The head of a running humanoid closes round a fixed neck from front and back. This is the rear piece; it holds the whole head on the neck.

Heights are from the neck's shoulder, depths from the neck's axis.
- Neck: 45 mm across below the shoulder; above it a 36 mm spigot, 37 high, with M5 threads in its back at heights 8 and 31.
- Front piece: meets this one on a plane 8 mm behind the axis. It is a hollow ring with 2.5 mm walls and takes 2.9 mm tapping screws at 46 mm to each side, height 20, and 36 mm to each side, height 182.
- The top of the head is at 220, the robot's full height.
- Jolts of about 2.5 times gravity at each step; outdoors, dry.
- Both pieces come off with a hex key from behind.

50 a year.

The piece must match a hollow ring along the seam, sit on the neck and take every screw from behind. Fifty curved, hollow pieces a year do not repay a mould, so it is printed in PA12 and painted, with 2.5 mm walls that continue the front's.

Everything that clamps is solid. A block round the spigot has a 36.2 mm bore, 0.1 clear all round. Printing can stray by 0.3 mm, so the bore is kept free of paint and sanded to size. Two M5 heads bear 22 mm behind the axis, which leaves about 4 mm of plastic between head and spigot. They hold the head's weight on the neck, not on the seam.

Four 10 mm posts run from the seam to the rear wall. Each has a 4 mm floor under its tapping screw and a 6.5 mm well for the driver, so the heads lie below the surface. Under the chin a flare closes round the 45 mm neck with 0.3 of play.

CAD program (FreeCAD, mm):

```python
"""Head back. The neck's axis is Z and its shoulder lies at z = 1580; +Y points to the back."""

import math
import FreeCAD as App
import Part
from FreeCAD import Vector

HEIGHT = 1800
WALL = 2.5  # printed covers
POST_FLOOR = 4  # the floor under a screw's head
CLEAR = {2: 2.2, 2.5: 2.9, 3: 3.4, 4: 4.5, 5: 5.5, 6: 6.6, 8: 9}
COUNTERBORE = {3: 6, 4: 8, 5: 9.5, 6: 11}
Y, Z = Vector(0, 1, 0), Vector(0, 0, 1)
NECK_D = 45
NECK_SPIGOT = 36
CHIN, HEAD_SEAM, NECK_TOP = 1580, 8, 1617
# z, half width, front, back and fullness
HEAD_ROWS = [(CHIN, 61, -42, 42, 4), (1590, 67, -48, 48, 4), (1614, 68, -50, 50, 4), (1630, 66, -53, 53, 3.4), (1670, 77, -68, 68, 2.8),
             (1728, 85, -80, 80, 2.6), (1760, 78, -76, 76, 2.5), (1785, 56, -56, 56, 2.3), (1796, 32, -32, 32, 2.1), (HEIGHT, 10, -10, 10, 2)]
OPENING_Z = 1621
OPENING = [(-90, 48, 70, 1754, 30), (90, 44, 49, 1705, 35)]  # y, half width below and above, top, corner radius
HEAD_SCREWS = [(x * s, z) for x, z in ((46, 1600), (36, 1762)) for s in (-1, 1)]
NECK_SCREWS = [(0, 1588), (0, 1611)]
FAR = 220  # beyond every cover


def symmetric(corners):
    """A whole outline from the corners of its right half."""
    return [*corners, *((-c[0], *c[1:]) for c in reversed(corners))]


def contour(corners, y):
    """A closed wire across Y from (x, z, radius) corners."""
    points = [Vector(c[0], y, c[1]) for c in corners]
    arcs = []
    for k, corner in enumerate(points):
        radius = corners[k][2]
        a = (points[k - 1] - corner).normalize()
        b = (points[(k + 1) % len(points)] - corner).normalize()
        half = a.getAngle(b) / 2
        reach = radius / math.tan(half)
        middle = corner + (a + b).normalize() * (radius / math.sin(half) - radius)
        arcs.append((corner + a * reach, middle, corner + b * reach))
    edges = []
    for k, arc in enumerate(arcs):
        edges += [Part.LineSegment(arcs[k - 1][2], arc[0]).toShape(), Part.Arc(*arc).toShape()]
    return Part.Wire(edges)


def rods(start, end, points, d):
    """Cylinders along Y from one level to another, at (x, z) points."""
    return [Part.makeCylinder(d / 2, end - start, Vector(x, start, z), Y) for x, z in points]


def spline(points, start, end):
    """A cubic curve through points at even parameters, with the given derivatives at its ends."""
    n = len(points)
    poles = [points[0], points[0] + start * (1 / 3), *points[1:-1], points[-1] - end * (1 / 3), points[-1]]
    for _ in range(40):  # converges on the poles that put every point on the curve
        for i in range(2, n):
            before = 1 / 4 if i == 2 else 1 / 6
            after = 1 / 4 if i == n - 1 else 1 / 6
            poles[i] = (points[i - 1] - poles[i - 1] * before - poles[i + 1] * after) * (1 / (1 - before - after))
    curve = Part.BSplineCurve()
    curve.buildFromPolesMultsKnots(poles, [4] + [1] * (n - 2) + [4], [float(k) for k in range(n)], False, 3)
    return curve.toShape()


def cross_section(z, half, front, back, full):
    """A superellipse across Z. Fullness: 2 is an ellipse, 6 nearly square."""
    mid, edges = (front + back) / 2, []
    for high in (back - mid, front - mid):
        fine = []
        for k in range(401):
            t = k * math.pi / 400
            rise = math.sin(t) ** (2 / full) if 0 < k < 400 else 0
            fine.append(Vector(half * math.copysign(abs(math.cos(t)) ** (2 / full), math.cos(t)), mid + high * rise, z))
        run = [0]
        for a, b in zip(fine, fine[1:]):
            run.append(run[-1] + (b - a).Length)
        points, i = [fine[0]], 0
        for k in range(1, 12):
            s = run[-1] * k / 12
            while run[i + 1] <= s:
                i += 1
            points.append(fine[i] + (fine[i + 1] - fine[i]) * ((s - run[i]) / (run[i + 1] - run[i])))
        points.append(fine[-1])
        way = Y * math.copysign(run[-1] / 12, high)
        edges.append(spline(points, way, way * -1))
    return Part.Wire(edges)


def even(rows):
    """Rows at even steps, on curves that pass through the given ones and never overshoot them."""
    steps = [math.hypot(b[0] - a[0], max(abs(v - u) for u, v in zip(a[1:4], b[1:4]))) for a, b in zip(rows, rows[1:])]
    rates = [[(v - u) / h for u, v in zip(a, b)] for a, b, h in zip(rows, rows[1:], steps)]
    slopes = [rates[0], *([2 * p * q / (p + q) if p * q > 0 else 0 for p, q in zip(a, b)] for a, b in zip(rates, rates[1:])), rates[-1]]
    out, count = [], max(round(sum(steps) / 18), 16)
    for i in range(count):
        s, k = i * sum(steps) / (count - 1), 0
        while k < len(steps) - 1 and s > steps[k]:
            s, k = s - steps[k], k + 1
        t, h = s / steps[k], steps[k]
        out.append([(1 + 2 * t) * (1 - t) ** 2 * a + t * (1 - t) ** 2 * h * p + t * t * (3 - 2 * t) * b + t * t * (t - 1) * h * q
                    for a, b, p, q in zip(rows[k], rows[k + 1], slopes[k], slopes[k + 1])])
    return out


def column(rows, wall=0, ends=(0, 0)):
    """A smooth upright solid through rows, less wall all round; ends draws its first and last row in."""
    drawn = []
    for k, (z, half, front, back, full) in enumerate(rows):
        a, b = rows[max(k - 1, 0)], rows[min(k + 1, len(rows) - 1)]
        inset = [wall * math.hypot(1, (b[i] - a[i]) / (b[0] - a[0])) for i in (1, 2, 3)]
        drawn.append([z, half - inset[0], front + inset[1], back - inset[2], full])
    drawn[0][0] += ends[0]
    drawn[-1][0] -= ends[1]
    return Part.makeLoft([cross_section(*r) for r in even(drawn)], True, False, False, 8)


def head_opening(grow=0):
    rims = []
    for y, below, above, top, radius in OPENING:
        rims.append(contour(symmetric([(below + grow, OPENING_Z - grow, 4 + grow), (above + grow, top + grow, radius + grow)]), y))
    return Part.makeLoft(rims, True, True)


def head_shell():
    """The hollow ring, with its screw posts and the socket for the neck."""
    shell = column(HEAD_ROWS).cut(head_opening())
    shell = shell.cut(column(HEAD_ROWS[:-1], WALL, (WALL, 1)).cut(head_opening(WALL)))

    inside = column(HEAD_ROWS[:-1], WALL / 2)
    posts = rods(-FAR, FAR, HEAD_SCREWS, 10) + rods(0, FAR, NECK_SCREWS, 13)
    posts = [post.common(inside) for post in posts]

    height = OPENING_Z - 1 - (CHIN + 1)
    socket = Part.makeCylinder(NECK_SPIGOT / 2 + POST_FLOOR + 1, height, Vector(0, 0, CHIN + 1))
    left, right = HEAD_SCREWS[0][0], HEAD_SCREWS[1][0]
    panel = Part.makeBox(right - left, 6, height, Vector(left, HEAD_SEAM - 3, CHIN + 1))
    shell = shell.multiFuse(posts + [socket, panel])
    shell = shell.cut(Part.makeCylinder((NECK_SPIGOT + 0.2) / 2, NECK_TOP + 1 - CHIN, Vector(0, 0, CHIN)))

    # the flare under the chin
    profile = [(NECK_D + 0.6, CHIN + 1), (NECK_D + 0.6, CHIN - 9), (NECK_D + 4, CHIN - 9), (NECK_D + 20, CHIN + 1)]
    points = [Vector(d / 2, 0, z) for d, z in profile]
    flare = Part.Face(Part.makePolygon(points + points[:1])).revolve(Vector(0, 0, 0), Z, 360)
    return shell.fuse(flare)


back_half = Part.makeBox(2 * FAR, FAR, 400, Vector(-FAR, HEAD_SEAM, 1500))
part = head_shell().common(back_half)
for hole in (rods(HEAD_SEAM, FAR, HEAD_SCREWS, CLEAR[3])
             + rods(HEAD_SEAM + POST_FLOOR, FAR, HEAD_SCREWS, COUNTERBORE[3] + 0.5)
             + rods(0, FAR, NECK_SCREWS, CLEAR[5])
             + rods(NECK_SPIGOT / 2 + POST_FLOOR, FAR, NECK_SCREWS, COUNTERBORE[5])):
    part = part.cut(hole)

result = part.removeSplitter()
Part.show(result)
```
